Inside a home robot, a battery pack 75 wide, 70 long and 19.2 high slides in from the rear and lies on a steel deck, over two 4 mm foam pads that it should squeeze by only 0.6. This part guides and houses the pack and carries the circuit board above it. From the deck's top and the robot's middle, the pack reaches from 5.2 to 75.2 mm rearward; the board's underside is at 29.5, with 3.2 mm holes 42.5 to each side, at 30 forward and 60 rearward, and the deck has 3.4 mm holes on the same four axes. Posts leave 50 mm free to each side. The pack weighs 200 g, the part is in its fire enclosure, and the yearly need is 3,000.

Pad, squeeze and pack fix the roof: 4 - 0.6 + 19.2 = 22.6 mm above the deck. The deck serves as the floor, so the part is an open tray upside down, which moulds without slides. V0 PC-ABS suits the fire enclosure.

The roof is 2.5 mm thick and separates pack from board. The side walls leave 75.6 mm at the roof and widen slightly toward the deck with their draft. Over the last 7 mm they flare out by 2.5 each side, so the pack finds its way in. A cross rib stops it at the front.

Four columns stand on the shared hole axes and run from deck to board. Each has a 2.3 mm pilot hole from both ends, with 3 mm of plastic between, so the deck and board screws never meet.

The part in FreeCAD (millimetres):

```python
"""Battery bay."""

import math
import FreeCAD as App
import Part
from FreeCAD import Vector

DRAFT = 0.75
PIN_DRAFT = 0.6
DOOR_SEAT_Y = 78
BOSS = 6.2
PILOT = 2.3
PLATE, RIB = 2.5, 1.8  # inner mouldings
SHEET = 2
WHEEL_R = 30
CASE = [(-18, -18, 16), (4, -18, 18), (58, 1, 7), (61, 33, 6), (-18, 33, 6)]  # corners and their radii
DECK_Z = WHEEL_R + CASE[3][1]
DECK_TOP = DECK_Z + SHEET
BAY_W, BAY_H, BAY_Y, BAY_FLARE = 75.6, 22.6, (-36, 74), (2.5, 7)  # the walls open out at the mouth
BAY_COLUMNS = [(x, y) for x in (-42.5, 42.5) for y in (-30, 60)]
BATTERY = (75, 70, 19.2)
PAD = (50, 12, 4)
PAD_SQUEEZE = 1.2
BATTERY_Y = DOOR_SEAT_Y - PAD[2] + PAD_SQUEEZE - BATTERY[1] / 2
BASE_BOARD_Z = DECK_TOP + 29.5


def tan(degrees):
    return math.tan(math.radians(degrees))


def polygon(points, z):
    """A closed wire through the points at the level z."""
    return Part.makePolygon([Vector(x, y, z) for x, y in points + points[:1]])


def rounded_plate(width, front, back):
    """A plate on top of the walls, from front to back in y, with its corners rounded."""
    box = Part.makeBox(width, back - front, PLATE, Vector(-width / 2, front, BAY_H))
    return box.makeFillet(1, [e for e in box.Edges if e.BoundBox.ZLength > PLATE / 2])


def bosses(spots, start, end, d, draft=DRAFT):
    """Drafted round bosses, d across at the level start and wider at the level end."""
    length = abs(end - start)
    way = Vector(0, 0, 1 if end > start else -1)
    return [Part.makeCone(d / 2, d / 2 + length * tan(draft), length, Vector(x, y, start), way) for x, y in spots]


def pilots(spots, mouth, end, d):
    """Cored holes for thread-forming screws, d across at the level mouth and narrower at the level end."""
    return bosses(spots, mouth, end, d, -PIN_DRAFT)


def ribs(spots, tip, root, width, height):
    """Drafted ribs, width by height at the level tip and thicker at the level root."""
    grow = 2 * abs(root - tip) * tan(DRAFT)
    shapes = []
    for x, y in spots:
        sections = []
        for at, more in ((tip, 0), (root, grow)):
            w, h = (width + more) / 2, (height + more) / 2
            sections.append(polygon([(x - w, y - h), (x + w, y - h), (x + w, y + h), (x - w, y + h)], at))
        shapes.append(Part.makeLoft(sections, True))
    return shapes


wall = BAY_W / 2 + 1.2

plate = rounded_plate(BAY_W + 5.5, BAY_Y[0], BAY_Y[1])
mouth = rounded_plate(BAY_W + 5.5 + 2 * BAY_FLARE[0], BAY_COLUMNS[1][1], BAY_Y[1])
pads = [Part.makeCylinder(BOSS / 2 + 0.9, PLATE, Vector(x, y, BAY_H)) for x, y in BAY_COLUMNS]

sections = []
for z, half in ((0, RIB / 2), (BAY_H, RIB / 2 + BAY_H * tan(DRAFT))):
    grow = half - RIB / 2
    path = [(wall, BAY_Y[0] + 1.5 - grow), (wall, BAY_Y[1] - 1.5 - BAY_FLARE[1]), (wall + BAY_FLARE[0], BAY_Y[1] - 1.5 + grow)]
    sections.append(polygon([(x + half, y) for x, y in path] + [(x - half, y) for x, y in reversed(path)], z))
side = Part.makeLoft(sections, True, True)
sides = [side, side.mirror(Vector(0, 0, 0), Vector(1, 0, 0))]

stop = ribs([(0, BATTERY_Y - BATTERY[1] / 2 - 1.2)], 4, BAY_H, BAY_W + 2, RIB)  # the battery stops here
columns = bosses(BAY_COLUMNS, 0, BAY_H, BOSS + 0.6) + bosses(BAY_COLUMNS, BASE_BOARD_Z - DECK_TOP, BAY_H + PLATE, BOSS)
holes = pilots(BAY_COLUMNS, 0, 13, PILOT) + pilots(BAY_COLUMNS, BASE_BOARD_Z - DECK_TOP, 16, PILOT)

bay = plate.multiFuse([mouth] + pads).removeSplitter()
bay = bay.multiFuse(sides + stop + columns).removeSplitter()
bay = bay.cut(Part.makeCompound(holes)).removeSplitter()

result = bay
Part.show(result)
```
